- Job: the second of two cross members between the wings of an unmanned aircraft. It stops each outer wing from twisting about the main one, 200 ahead.
- Datum: the aircraft's centre plane, with distances along each wing. Both wings rise by 2.4 degrees.
- Fixed holders, bored 20.2: at 75, 102, 250, 470 and 478 on each side.
- Outer wing: a sleeve with a 20.2 bore runs from 481 to 663. It slides on by hand in the field, after the main member has already entered.
- Load: 1.15 kN across the axis at the joint. It passes from the wing's first rib, at 482, to the holder at 470.
- Outdoor use with frequent rigging.
- One per aircraft, 40 a year.

The load crosses only 12 mm between rib and holder, so bending is small. A 20 x 2 tube has a section modulus of 464 mm³, and 1,150 N x 12 mm gives 30 MPa. Drawn 7075-T6 leaves ample reserve and a hard surface for repeated sliding.

The tube must follow the rise of both wings. One bend at the centre, with a radius of 600 mm, turns it by 4.8 degrees in all. So wide a bend keeps the section round, and both legs run straight through their holders.

Each leg reaches 640 mm from the centre, which puts 159 mm inside the wing's sleeve. That is enough to guide it, yet short enough that the main member engages first and the crew lines up one tube at a time. A 1 mm chamfer at each end helps it find the sleeve.

CAD program (build123d, mm):

```python
"""Rear joiner."""

import math
from collections import namedtuple
from build123d import *

FIT = 0.1  # glue line in a slot or round a tube
SEAM = 0.6  # between two modules
DIHEDRAL, INCIDENCE = 2.4, 2.4
WING = Pos(45, 0, 635) * Rot(X=DIHEDRAL) * Rot(Y=-INCIDENCE)
ROOT_JOINT = 480
JOINERS = {"main": (50, 12.3, 48.3, 8, 955), "rear": (-150, 7, 20, 2, 640)}  # x, z, diameter, wall, reach
JOINER_LEAD_IN = {"main": 3, "rear": 1}
JOINER_BEND_R = 600
TORQUE_ARM_T = 12
TORQUE_ARM_X = (-164, 78)
POD_ARM_Y = 102
CROSS_PIN = (6, 60)
RIB_T = 4


def sin(angle):
    return math.sin(math.radians(angle))


def cos(angle):
    return math.cos(math.radians(angle))


def rod(d, at, way, length):
    return Solid.make_cylinder(d / 2, length, Plane(at, z_dir=way))


def point(place, x=0, y=0, z=0):
    return (place * Pos(x, y, z)).position


def heading(place, x=0, y=0, z=0):
    return point(place, x, y, z) - place.position


def mirrored(place, flat="Y"):
    """The place on the other side of the aircraft, for a mirrored piece or one that is symmetric across its own axis `flat`."""
    at, x, z = (Vector(v.X, -v.Y, v.Z) for v in (place.position, heading(place, x=1), heading(place, z=1)))
    return Location(Plane(at, x_dir=-x if flat == "X" else x, z_dir=-z if flat == "Z" else z))


def pairs(*places, flat="Y"):
    """Each place and its mirror image, the left one first."""
    return [p for place in places for p in (place, mirrored(place, flat))[::1 if place.position.Y >= 0 else -1]]


def root_of(function, low, high):
    """Where a function changes its sign."""
    rising = function(low) < 0
    for _ in range(24):
        middle = (low + high) / 2
        low, high = (middle, high) if (function(middle) < 0) == rising else (low, middle)
    return (low + high) / 2


Drilling = namedtuple("Drilling", "d at way depth tapped flat reamed", defaults=(False, False, False))


def drill(holes):
    add([rod(h.d, h.at, h.way, h.depth) for h in holes], mode=Mode.SUBTRACT)


def bent_tube(d, wall, half_flat, leg, angle, radius, lead_in=0, holes=()):
    """A tube in the YZ plane with a leg that rises by angle from each corner at y = +-half_flat; without a flat it has one bend."""
    half = [(half_flat, 0), (half_flat + leg * cos(angle), leg * sin(angle))]
    points = [(-y, z) for y, z in half[::-1]] + half[not half_flat:]
    with BuildPart() as piece:
        with BuildLine(Plane.YZ) as path:
            FilletPolyline(*points, radius=radius)
        with BuildSketch(Plane((0, *points[0]), z_dir=(0, cos(angle), -sin(angle)))):
            Circle(d / 2)
            if wall:
                Circle(d / 2 - wall, mode=Mode.SUBTRACT)
        sweep(path=path.line)
        if lead_in:
            chamfer([end.outer_wire().edge() for end in piece.faces().filter_by(GeomType.PLANE)], lead_in)
        if holes:
            drill(holes)
    return piece.part


ROOT_FACE = ROOT_JOINT + SEAM / 2
TORQUE_ARM_Y = (POD_ARM_Y, ROOT_FACE - RIB_T - FIT - TORQUE_ARM_T / 2)


def joiner_corner(name):
    """Where the two legs of a joiner meet on the centre plane, and their length."""
    x, z, *_, reach = JOINERS[name]
    y = root_of(lambda y: point(WING, x, y, z).Y, -20, 20)
    return point(WING, x, y, z), reach - y


CROSS_PINS = pairs(*(WING * Pos(TORQUE_ARM_X[1] - 0.5, y, JOINERS["main"][1]) * Rot(Y=-90) for y in TORQUE_ARM_Y))
JOINER_HOLES = [Drilling(CROSS_PIN[0], pin.position - joiner_corner("main")[0], heading(pin, z=1), CROSS_PIN[1], reamed=True) for pin in CROSS_PINS]
name = "rear"

result = bent_tube(*JOINERS[name][2:4], 0, joiner_corner(name)[1], DIHEDRAL, JOINER_BEND_R, JOINER_LEAD_IN[name], JOINER_HOLES if name == "main" else ())
```
